In a push-in terminal, this spring presses a wire of 0.14 to 2.5 mm² onto a brass floor and must grip harder when the wire is pulled. Measured from the wire's mouth, along its axis and above it, the floor lies 1.05 mm below the axis and the wire ends at 17.5 mm. A 2.6 mm post stands at 7.5 along, 7.55 above. A brass roof, 3.4 above and about 16 along, can take the reaction. A pusher touches the spring at 12.3 along, 2.0 above, and moves 3.3 mm along the wire; this must open 2.4 mm for the wire, need no more than 25 N, and be returned by the spring. The room is 4.9 mm wide, but only 3.4 mm beside the wire. Three million are used each year, at -40 to 60 °C.

The opening is large for so small a room, so the strip must store much strain. Stainless 301, rolled to 1700 MPa and 0.4 mm thick, is stamped and bent to a hairpin. At full stroke, with the 5° of preload given below, I estimate 1320 MPa, still to be tested.

The loop hangs on the post. One arm runs back and ends in a foot under the brass roof; the other turns at a knee and slants down to the floor. The wire's force and its reaction therefore both end in the brass. The leg meets the floor at about 64° and points inward, so a pull on the wire drives its edge deeper.

The loop is 4.7 mm wide. The leg narrows to 3.2 mm, which fits between the walls beside the wire, and the back narrows to 2.2 mm. Both tapers spread the bending along the arms instead of leaving it at the loop. The loop's inner radius is 1.6 mm, four thicknesses, so that the hard strip can be bent without cracking.

The model shows the spring free, as it is bent. In its fitted shape the edge just touches the floor. Bent to that shape, it would press a 0.14 mm² wire with only about 3 N and leave the closed pusher loose. The free arms therefore stand 5° further apart at the loop, which adds about 4 N. The free edge would lie about 0.5 mm below the floor, so the arms must be squeezed together while the spring is slid onto its post.

The model, in CadQuery:

```python
"""Clamp spring, free, as it is bent.

The origin is the terminal's upper outer corner, in the middle of the spring's width.
CLAMP starts at the wire's mouth with X along the wire, but 0.4 above the wire's axis.
"""

import math

import cadquery as cq

TIER_PITCH = 20.5
CLAMP = cq.Plane(origin=(0, -3.4, 0), xDir=(1, -1, 0), normal=(0, 0, 1))
SPRING_T = 0.4
SPRING_R = 1.6
SPRING = [(16.55, 2.8), (15.15, 2.8), (7.6, 9.8), (3.75, 5.95), (11.2, 4.3), (14, -1.36)]  # foot, back, loop, knee and edge, as fitted
SPRING_PRELOAD, POST = 5, (7.5, 7.15)  # degrees by which the free arms stand further apart, about the post
LOOP_W, LEG_W, BACK_W = 4.7, 3.2, 2.2  # both arms taper, for an even stress
LEG_TAPER, BACK_TAPER, SPRING_MID = (-5, -7.3), (-4.2, -11.2), 11.45  # from the origin: Y where each taper starts and ends, and an X between the arms


def band_side(path, width, radius):
    """Ends of the lines and bends along the left side of a bent strip."""
    corners = [cq.Vector(*p) for p in path]
    runs = [(b - a).normalized() for a, b in zip(corners, corners[1:])]
    offsets = [cq.Vector(-run.y, run.x) * (width / 2) for run in runs]
    points = [corners[0] + offsets[0]]
    for i, corner in enumerate(corners[1:-1]):
        setback = radius * math.tan(runs[i].getAngle(runs[i + 1]) / 2)
        points.append(corner - runs[i] * setback + offsets[i])
        points.append(corner + runs[i + 1] * setback + offsets[i + 1])
    points.append(corners[-1] + offsets[-1])
    return points


def band(plane, path, width, radius):
    """The section of a bent strip, along its middle line."""
    left = band_side(path, width, radius)
    right = band_side(path[::-1], width, radius)
    section = cq.Workplane(plane).moveTo(left[0].x, left[0].y)
    for side in (left, right):
        if side is right:
            section = section.lineTo(side[0].x, side[0].y)
        for i, point in enumerate(side[1:]):
            if i % 2 == 0:
                section = section.lineTo(point.x, point.y)
            else:
                section = section.tangentArcPoint(point, relative=False)
    return section.close()


def freed(point):
    """A point of the fitted leg, turned about the post to where it lies before fitting."""
    turn = math.radians(-SPRING_PRELOAD)
    x, y = point[0] - POST[0], point[1] - POST[1]
    return POST[0] + x * math.cos(turn) - y * math.sin(turn), POST[1] + x * math.sin(turn) + y * math.cos(turn)


free_path = SPRING[:3] + [freed(p) for p in SPRING[3:]]  # the back stays, the leg opens
spring = band(CLAMP, free_path, SPRING_T, SPRING_R + SPRING_T / 2).extrude(LOOP_W / 2, both=True)

for (start, end), width, side in ((LEG_TAPER, LEG_W, -1), (BACK_TAPER, BACK_W, 1)):
    taper = (
        cq.Workplane("YZ", origin=(SPRING_MID, 0, 0))
        .polyline([(start, LOOP_W / 2), (end, width / 2), (-TIER_PITCH, width / 2), (-TIER_PITCH, LOOP_W / 2)])
        .close()
        .extrude(side * 10)
    )
    spring = spring.cut(taper).cut(taper.mirror("XY"))

result = spring
```
